- Keeps a toy robot's foot level as its leg swings 11.9° each way. It runs beside the leg bar and makes a parallelogram with it.
- Datum: upper pin axis, in the leg's seam plane.
- Upper pin: 3 mm steel, fixed in the gearbox, whose face is 16.4 inward. The pin ends 3.5 outward; a rib of the leg shell stands at 4.6.
- Lower pin: 3 mm steel, parallel, 70 below, between foot bosses 6.2 either side of the seam plane.
- Room along the line between the pins: 4.5 toward the leg bar, 3.6 the other way.
- Load: about 17 N with the robot's weight on its front roller. If a child pushes the sole forward with 70 N, 220 N of compression.
- One for each leg, the right leg mirrored: 200,000 a year.

A flat bar with an eye at each end does this job, moulded in acetal, which runs on steel pins. It is the same front and back, so turned half round it fits the other leg, and one mould makes both.

The eyes are 6.4 across with bores of 3.15, cored from both sides. Their lengths replace washers and clips. The upper one runs from 16.25 inward to 4 outward, between the gearbox's face and the shell's rib, and so stays on its pin. The lower one is 12 long, with 0.2 either side in the foot. Such long eyes also keep the bar from leaning sideways.

The bar is 6 by 3. Under 17 N it is hardly stressed. The child's push is another matter: as a strut with pinned ends, a bar 4.8 wide bows at π² × 2700 × 27.6/70² = 150 N, 70 N short of the 220 asked. The plain compression is then only 10 MPa, but under more load such a bar bows on until it meets the leg bar or the shell, and the bending comes on top; it may not spring back. At 6 wide it holds π² × 2700 × 54/70² = 290 N, and as much sideways, where the long eyes hold its ends: 4π² × 2700 × 13.5/70². That width leaves 0.6 in the room given. The push still has to be tested.

The part in FreeCAD (millimetres):

```python
"""Levelling link. Drawn from its upper pin."""

import math
import FreeCAD as App
import Part
from FreeCAD import Vector

DRAFT = 1
RIB_DRAFT = 0.7
BORE_DRAFT = 0.6
LEAD_IN = 0.4
PIN_PLAY = 0.15
LEG = 70
LEG_X = 33
CASE_HALF = 16.6
PIN_D = 3
ANKLE_HALF = 6
LINK_X = -5.5
EYE_D = 6.4


def tan(degrees):
    return math.tan(math.radians(degrees))


def rect(x, y0, y1, z0, z1):
    return Part.makePolygon([Vector(x, y0, z0), Vector(x, y1, z0), Vector(x, y1, z1), Vector(x, y0, z1), Vector(x, y0, z0)])


def prism(y0, y1, z0, z1, start, end, draft=DRAFT):
    """The outline drawn from start to end along x; it narrows on the way."""
    inset = abs(end - start) * tan(draft)
    first = rect(start, y0, y1, z0, z1)
    last = rect(end, y0 + inset, y1 - inset, z0 + inset, z1 - inset)
    return Part.makeLoft([first, last], True, True)


def peg(z, d, start, end, draft=RIB_DRAFT):
    """A round prism, d across at its start."""
    high = abs(end - start)
    return Part.makeCone(d / 2, d / 2 - high * tan(draft), high, Vector(start, 0, z), Vector(math.copysign(1, end - start), 0, 0))


def waisted(z, d, waist, reach=25):
    """A through bore, cored from both ends; it is narrowest where the two pins meet."""
    wide = d / 2 + reach * tan(BORE_DRAFT)
    return [
        Part.makeCone(wide, d / 2, reach, Vector(waist - reach, 0, z), Vector(1, 0, 0)),
        Part.makeCone(d / 2, wide, reach, Vector(waist, 0, z), Vector(1, 0, 0)),
    ]


def lead_in(z, d, mouth, way, size=LEAD_IN):
    """The chamfer at the mouth of a bore that opens toward way."""
    deep = mouth - way * (size + 0.1)
    return Part.makeCone(d / 2 - 0.1, d / 2 + size + 0.1, size + 0.2, Vector(deep, 0, z), Vector(way, 0, 0))


LEVER_END = CASE_HALF + 0.15 - LEG_X  # where the upper eye ends, 0.15 from the gearbox's face; x is measured outward from the leg's seam plane

link = prism(-3, 3, -LEG, 0, LINK_X, LINK_X + 3)  # so wide that it doesn't bow when a child pushes the sole forward
link = link.multiFuse([peg(z, EYE_D, LINK_X, end) for z, end in ((0, LEVER_END), (0, 4), (-LEG, -ANKLE_HALF), (-LEG, ANKLE_HALF))]).removeSplitter()
for z in (0, -LEG):
    for half in waisted(z, PIN_D + PIN_PLAY, LINK_X):
        link = link.cut(half)
link = link.cut(lead_in(0, PIN_D + 0.35, LEVER_END, -1, 0.6))
link = link.cut(lead_in(-LEG, PIN_D + 0.35, ANKLE_HALF, 1))

result = link.removeSplitter()
Part.show(result)
```
